A quick changer's jaws draw a robot tool against its face by three studs, and this is one of them. Measured from the stud's seat, which is the floor of a 16 mm spot face sunk 2 mm into an aluminium plate, the jaws close on a 10 mm neck and push up a 45° flank that starts at 5.5 mm and ends at a 14 mm head; the top lies at 14 mm, and below the seat is an M6 x 1 thread, 16 mm deep. The jaws rub the flank at every tool change, a knock on the tool can pull one stud with up to 520 N, the stud must be fitted from above with the jaws' space kept free, and 15 are needed a year.

The flank wears and the thread is highly stressed, so the stud is turned from 42CrMo4. Its locking flank is hardened, and the whole stud is blackened.

A 15 mm base, 3 mm high, spreads the clamping force on the aluminium. Tightening to 6 N m gives 6 / (0.2 x 0.006) = 5 kN, about ten times the pull of a knock, so the seat stays closed.

The weakest section is the 4.6 mm relief behind the thread. It carries 5,000 / 16.6 = 300 MPa, and a 0.5 mm fillet eases its corner. The neck has the same fillet.

The stud is driven by a 4 mm hexagon socket in its top, broached 4 mm deep over a deeper drilled hole. This leaves the head round for the jaws. A 3.5 mm crown radius guides the head into the robot half.

CAD program (build123d, mm):

```python
"""Locking stud."""

import math
from build123d import *

LEAD_IN = 0.5
STUD_H, STUD_HEAD_D, STUD_HEAD_H, STUD_CROWN = 14, 14, 6.5, 3.5
STUD_NECK_D, STUD_NECK_ROOT, STUD_BASE_D, STUD_BASE_H = 10, 0.5, 15, 3
STUD_THREAD = 6
STUD_THREAD_L = 12
STUD_RELIEF_D, STUD_RELIEF_L, STUD_RELIEF_ROOT = 4.6, 2, 0.5
STUD_SOCKET_AF = 4
STUD_SOCKET_PLAY, STUD_SOCKET_L, STUD_SOCKET_DRILL_L = 0.04, 4, 5
DRILL_POINT = 0.3  # length of a 118 degree point, in diameters


def turned(*points):
    """A round body or hole from its half section, as (radius, z)."""
    with BuildPart(mode=Mode.PRIVATE) as body:
        with BuildSketch(Plane.XZ):
            Polygon(*points, align=None)
        revolve(axis=Axis.Z)
    return body.part


def drilled(diameter, depth):
    """A blind hole down from z = 0, with the drill's point."""
    r = diameter / 2
    return turned((0, 1), (r, 1), (r, -depth), (0, -depth - DRILL_POINT * diameter))


def stud_outline():
    """Corners of the stud's half section, from the thread's tip up to the crown; z = 0 is the face it seats on."""
    thread, relief, base, neck, head = (d / 2 for d in (STUD_THREAD, STUD_RELIEF_D, STUD_BASE_D, STUD_NECK_D, STUD_HEAD_D))
    jaw = STUD_H - STUD_HEAD_H
    return [(relief, -STUD_THREAD_L), (thread, thread - relief - STUD_THREAD_L), (thread, -STUD_RELIEF_L), (relief, -STUD_RELIEF_L), (relief, 0), (base, 0),
            (base, STUD_BASE_H - LEAD_IN), (base - LEAD_IN, STUD_BASE_H), (neck, STUD_BASE_H), (neck, jaw - head + neck), (head, jaw), (head, STUD_H)]


with BuildPart() as stud:
    add(turned((0, -STUD_THREAD_L), *stud_outline(), (0, STUD_H)))
    fillet(stud.edges().group_by(Axis.Z)[-1], STUD_CROWN)
    fillet([e for e in stud.edges().filter_by(GeomType.CIRCLE) if math.isclose(e.radius, STUD_NECK_D / 2)], STUD_NECK_ROOT)
    fillet(stud.edges().filter_by(GeomType.CIRCLE).filter_by_position(Axis.Z, -STUD_RELIEF_L, 0).group_by(SortBy.RADIUS)[0], STUD_RELIEF_ROOT)
    with Locations((0, 0, STUD_H)):
        add(drilled(STUD_SOCKET_AF, STUD_SOCKET_DRILL_L), mode=Mode.SUBTRACT)
    with BuildSketch(Plane.XY.offset(STUD_H)):
        RegularPolygon((STUD_SOCKET_AF + STUD_SOCKET_PLAY) / 2, 6, major_radius=False)
    extrude(amount=-STUD_SOCKET_L, mode=Mode.SUBTRACT)

result = stud.part
```
